This is the lower half of a one-handed carrying handle that overhangs from a single post. Measure from the post's axis, x toward the free end, z = 0 at the post's top. The post ends in a spigot 38 mm across and 1 mm high, on a shoulder 41 mm across. Four 2.9 mm screws come up through it at (-3, ±14.3) and (10, ±11.3) into a cap above. Two more enter from below at (56, 0) and (96, 0), and their heads must be sunk. A ring of trim sits on the top edge at z = 9, with round ends of 25.2 mm radius centred on x = -11.2 and 90.2. It is open 39.6 mm wide, and as far as y = ±17 the cap leaves room in it up to z = 10.5. A circuit board sits at z = 6.3 on 2.2 mm screws at x = -25 and 4, and its lead's plug, 10 x 4.5 mm in section, passes down at x = 11.5. A moulding stub under 6 mm across stands on the post at x = -5. The hand pulls up with 150 N at x = 51. Yearly need: 50,000.

The pull lifts the floor off the post's edge, so the shell bends most at the front pair of post screws, 41 mm from the hand: 150 × 41 = 6.2 N m. Less the slot and the screw holes, the shell has a second moment of about 790 mm⁴ there, with the rib tops 6.9 mm from the neutral axis. Alone it would see 6,150 × 6.9 / 790 = 54 MPa, about the yield of PC-ABS. The cap screwed to it at x = 56 and 96 takes a share that is not summed here, so a closed handle must be pulled with 150 N before release. PC-ABS suits the knocks a handle gets, and it moulds in one shot.

The shell is a 2.2 mm trough. Two ribs 8.1 mm high at y = ±16 run from the post to the last screw. Two lower ones at y = ±9, with two cross ribs, stiffen the floor between them. The lower edges have a 7.5 mm radius for the fingers.

A shallow collar drops over the spigot, so the spigot centres the handle. As it is round, the four screws keep the handle from turning, and they carry the pull. The two outer screws sit in raised pockets, which sink their heads and still leave 2.2 mm of floor under load. A 6.5 × 11.5 mm slot passes the plug, and a 6 mm hole clears the stub.

CAD program (FreeCAD, mm):

```python
"""Handle shell. Here the post's axis is at x = -11 and its top at z = 90; the brief measures from there."""

import math

import FreeCAD as App
import Part
from FreeCAD import Vector

WALL = 2.2
RIB = 1.3
DRAFT, LOW_DRAFT = 1.0, 0.6
CLEAR = 3.3
HEAD_ROOM = 6.4
SMALL_PILOT = 1.75
SMALL_BOSS = 4.4
POST_X, POST_R, HANDLE_Z = -11.0, 21.0, 90.0
HANDLE_X0, HANDLE_X1, HANDLE_R, HANDLE_FLAT = -22.2, 79.2, 25.2, 17.5
RIM_Z = 99.0
POST_SCREWS = ((-14.0, 14.3), (-14.0, -14.3), (-1.0, 11.3), (-1.0, -11.3))
HANDLE_SCREWS, HANDLE_SEAT_Z = ((45.0, 0.0), (85.0, 0.0)), 92.6
KEY_BOARD_Z = 96.3
KEY_SCREWS, LEAD_HOLE, POST_SPRUE = ((-36.0, 0.0), (-7.0, 0.0)), (0.5, 0.0), (-16.0, 0.0)
LEAD_SLOT = (6.5, 11.5)  # passes a JST PH plug of four poles


def lean(height, draft=DRAFT):
    return abs(height) * math.tan(math.radians(draft))


def pegs(points, d, z0, z1, draft=DRAFT):
    """Round bosses or cored holes, d across at z0 and narrowing toward z1."""
    height = abs(z1 - z0)
    way = Vector(0, 0, 1 if z1 > z0 else -1)
    return [Part.makeCone(d / 2, d / 2 - lean(height, draft), height, Vector(x, y, z0), way) for x, y in points]


def holes(points, d, z0, z1):
    return [Part.makeCylinder(d / 2, z1 - z0, Vector(x, y, z0)) for x, y in points]


def pilots(points, d, z0, z1):
    """Cored holes for thread-forming screws, d across at half their depth."""
    return pegs(points, d + lean(z1 - z0, LOW_DRAFT), z0, z1, LOW_DRAFT)


def oblong(w, h, r, point, z0, z1):
    x, y = point
    block = Part.makeBox(w, h, z1 - z0, Vector(x - w / 2, y - h / 2, z0))
    corners = [e for e in block.Edges if e.BoundBox.ZLength > (z1 - z0) / 2]
    return block.makeFillet(r, corners)


def ribs(lines, z0, z1, t=RIB):
    """Straight ribs, t thick at their root z0."""
    sunk = 1.0  # the ribs run on this far into the floor
    levels = ((z0 - sunk, -lean(sunk, LOW_DRAFT)), (z1, lean(z1 - z0, LOW_DRAFT)))
    solids = []
    for start, end in lines:
        a, b = Vector(start[0], start[1], 0), Vector(end[0], end[1], 0)
        along = (b - a).normalize()
        across = Vector(-along.y, along.x, 0)
        wires = []
        for z, inset in levels:
            up = Vector(0, 0, z)
            p, q = a + along * inset + up, b - along * inset + up
            side = across * (t / 2 - inset)
            wires.append(Part.makePolygon([p - side, q - side, q + side, p + side, p - side]))
        solids.append(Part.makeLoft(wires, True, True))
    return solids


def capsule(section):
    """A half section in y and z, led round the handle's two straights and two round ends."""
    parts = []
    for x, turn in ((HANDLE_X0, 0), (HANDLE_X1, 180)):
        face = section.rotated(Vector(0, 0, 0), Vector(0, 0, 1), turn).translated(Vector(x, 0, 0))
        parts.append(face.revolve(Vector(x, 0, 0), Vector(0, 0, 1), 180))
        parts.append(face.extrude(Vector((HANDLE_X1 - HANDLE_X0) * (-1 if turn else 1), 0, 0)))
    return parts[0].fuse(parts[1:]).removeSplitter()


def boat(inset=0.0):
    z0 = HANDLE_Z + inset
    r = HANDLE_R - HANDLE_FLAT - 0.2 - inset
    slope = math.atan2(0.3, RIM_Z - z0)
    # centre of the round between the bottom and the leaning side
    yc = HANDLE_R - 0.3 - inset - r * math.tan((math.pi / 2 - slope) / 2)
    zc = z0 + r

    def on_round(angle):
        return Vector(0, yc + r * math.cos(angle), zc + r * math.sin(angle))

    low, high = Vector(0, yc, z0), on_round(-slope)
    middle = on_round(-(math.pi / 2 + slope) / 2)
    rim, top, bottom = Vector(0, HANDLE_R - inset, RIM_Z), Vector(0, 0, RIM_Z), Vector(0, 0, z0)
    edges = [
        Part.LineSegment(bottom, low).toShape(),
        Part.Arc(low, middle, high).toShape(),
        Part.LineSegment(high, rim).toShape(),
        Part.LineSegment(rim, top).toShape(),
        Part.LineSegment(top, bottom).toShape(),
    ]
    return Part.Face(Part.Wire(edges))


post, floor = [(POST_X, 0)], HANDLE_Z + WALL
shell = capsule(boat())
shell = shell.fuse(pegs(post, 2 * POST_R - 0.6, floor, HANDLE_Z - 1)).removeSplitter()
shell = shell.cut(holes(post, 2 * POST_R - 3.8, HANDLE_Z - 1, HANDLE_Z))
shell = shell.cut(capsule(boat(WALL))).removeSplitter()

# inside
inside = ribs([((9, y), (HANDLE_X1 + 12, y)) for y in (-9, 9)] + [((x, -9), (x, 9)) for x in (25, 65)], floor, RIM_Z - 1)
inside += ribs([((POST_X + 1, y), (HANDLE_SCREWS[1][0], y)) for y in (-16, 16)], floor, RIM_Z + 1.3)
inside += pegs(HANDLE_SCREWS, HEAD_ROOM + 3.4, floor, HANDLE_SEAT_Z + WALL)
inside += pegs(KEY_SCREWS, SMALL_BOSS + 0.2, floor, KEY_BOARD_Z)
shell = shell.fuse(inside).removeSplitter()

shell = shell.cut(pilots(KEY_SCREWS, SMALL_PILOT, KEY_BOARD_Z, HANDLE_Z + 0.9))
shell = shell.cut(holes(HANDLE_SCREWS, HEAD_ROOM, HANDLE_Z, HANDLE_SEAT_Z))
shell = shell.cut(holes(POST_SCREWS + HANDLE_SCREWS, CLEAR, HANDLE_Z, RIM_Z))
shell = shell.cut(oblong(*LEAD_SLOT, 2, LEAD_HOLE, HANDLE_Z, floor))
shell = shell.cut(holes([POST_SPRUE], 6, HANDLE_Z, floor))  # room for the moulding stub on the post

result = shell.removeSplitter()
Part.show(result)
```
